The pivot pins of our grapple's jaws must turn with the jaw and not creep out. This small part ties pin to jaw. The pin is of 42CrMo4, quenched and tempered, and ends in a 25 mm stub, 12 mm long, whose shoulder is level with the jaw's side plate; the part is fixed to the stub permanently. The side plate has an M8 thread 40 mm from the pin's axis, for a bolt with 16.6 mm washers, and a dealer undoes that bolt to draw the pin. At worst the pin carries 104 kN in greased bushes, so expect about 155 N m trying to turn it. Logs scrape past. 400 a year.

155 N m at 40 mm is 3.9 kN on the bolt, so a plain flat link is enough. I cut it by laser from 8 mm S355.

Round the pin it has a 24 mm radius. The hole is 25.4 mm, which slips over the stub and leaves 4 mm of stub proud for a fillet weld all round. The pin's 42CrMo4 would harden and crack beside a cold weld, so stub and flag are first warmed to about 250 °C, welded with low-hydrogen wire and left to cool slowly under a blanket. It tapers to a 14 mm radius at the bolt, which fully supports the washers and leaves 9.5 mm of steel beside the hole.

That hole is 9 mm for the M8 bolt, so the flag still finds the thread after the side plate's welding has moved it a little. The tapered outline has no corners to catch bark, and the blank is tumbled before welding to take off the burr.

The part in CadQuery (millimetres):

```python
"""Flag."""

from math import asin, cos, sin
import cadquery as cq

WELD_GAP = 0.4  # on the diameter of what is welded into a cut hole
FLAG_T = 8
FLAG_R = 24
FLAG_END_R = 14
FLAG_REACH = 40
STUB_D = 25
FLAG_HOLE_D = 9

# The straights touch both arcs at this angle from square to the flag's length
heading = asin((FLAG_R - FLAG_END_R) / FLAG_REACH)
start = (FLAG_R * sin(heading), FLAG_R * cos(heading))
end = (FLAG_REACH + FLAG_END_R * sin(heading), FLAG_END_R * cos(heading))

flag = (
    cq.Workplane("XY")
    .moveTo(start[0], -start[1])
    .lineTo(end[0], -end[1])
    .threePointArc((FLAG_REACH + FLAG_END_R, 0), end)
    .lineTo(*start)
    .threePointArc((-FLAG_R, 0), (start[0], -start[1]))
    .close()
    .extrude(FLAG_T)
    .faces(">Z")
    .workplane(origin=(0, 0, FLAG_T))
    .hole(STUB_D + WELD_GAP)
    .pushPoints([(FLAG_REACH, 0)])
    .hole(FLAG_HOLE_D)
)

result = flag
```
